- Carries the gearmotor that turns a robot arm's wrist, in a dry forearm with an 80 mm bore.
- Datum: the forearm's axis. The plate's back is 20 mm behind the wrist's neck.
- Motor behind the plate, axis 25 mm off the datum: 28 mm body, 14 mm pilot, two M3 screws 20 mm apart, square to the line of centres. It gives 4.5 N m, and about 210 N of tooth load reaches its shaft.
- Two guide rods, 28 mm either side of the datum and square to the motor's direction, have 8 mm shoulders behind the plate and M5 ends through it. 14 mm long spacers stand between plate and neck, and each rod presses toward them with up to 1400 N.
- A 10 mm push rod slides along the datum. Its 19 mm thrust bearing comes within 0.2 mm of the plate's back.
- Yearly need: 20.

Twenty behind the neck less the 14 mm spacers leaves 6 mm for the plate. The loads are small: the 210 N of tooth load put 105 N on each rod, their 5 N m about the datum nearly cancel the motor's 4.5 N m, and the 1400 N under each rod's shoulder press the plate with about 75 N/mm². 6061-T6 is ample, and in a dry housing it can stay bare.

It is a 79.8 mm disc, so the bore steadies it with 0.1 mm all round. The rods' shoulders clamp it against the spacers through two 5.5 mm holes, and it needs no screws of its own. The centre hole is 21 mm: the push rod would need only 10, but its bearing comes almost level with the plate at full stroke, and this way it can't strike.

The disc and all its holes are milled in one clamping, which holds the motor's 25 mm gear centre; then it is turned over and faced. Two further 10 mm holes lie 20 mm along and 22 mm across from the axis. Nothing passes through them, as the forearm's leads end behind the plate, so they can be left out.

CAD program (CadQuery, mm):

```python
"""Wrist drive plate."""

import cadquery as cq

GEAR_CENTRES = 25
ARM_MOTOR = (28, 75, 6, 18, 14, 20)  # body diameter and length, shaft diameter and length, pilot, bolt circle
FOREARM_BORE = 80
DRIVE_PLATE_T = 6
GUIDE_Y = 28
FOREARM_WAYS = [(-20, -22), (20, 22)]
CLEAR = {3: 3.4, 4: 4.5, 5: 5.5, 6: 6.6, 8: 8.5}
SIDES = (-1, 1)

centre = 21
guides = CLEAR[5]
motor_x = GEAR_CENTRES

t = DRIVE_PLATE_T
plate = (
    cq.Workplane("XY")
    .circle(FOREARM_BORE / 2 - 0.1)
    .extrude(t)
    .faces(">Z")
    .workplane()
    .hole(centre)
    .pushPoints([(0, s * GUIDE_Y) for s in SIDES])
    .hole(guides)
    .pushPoints([(motor_x, 0)])
    .hole(ARM_MOTOR[4])
    .pushPoints([(motor_x, s * ARM_MOTOR[5] / 2) for s in SIDES])
    .hole(CLEAR[3])
    .pushPoints(FOREARM_WAYS)
    .hole(10)  # spare: nothing passes through them
)

result = plate
```
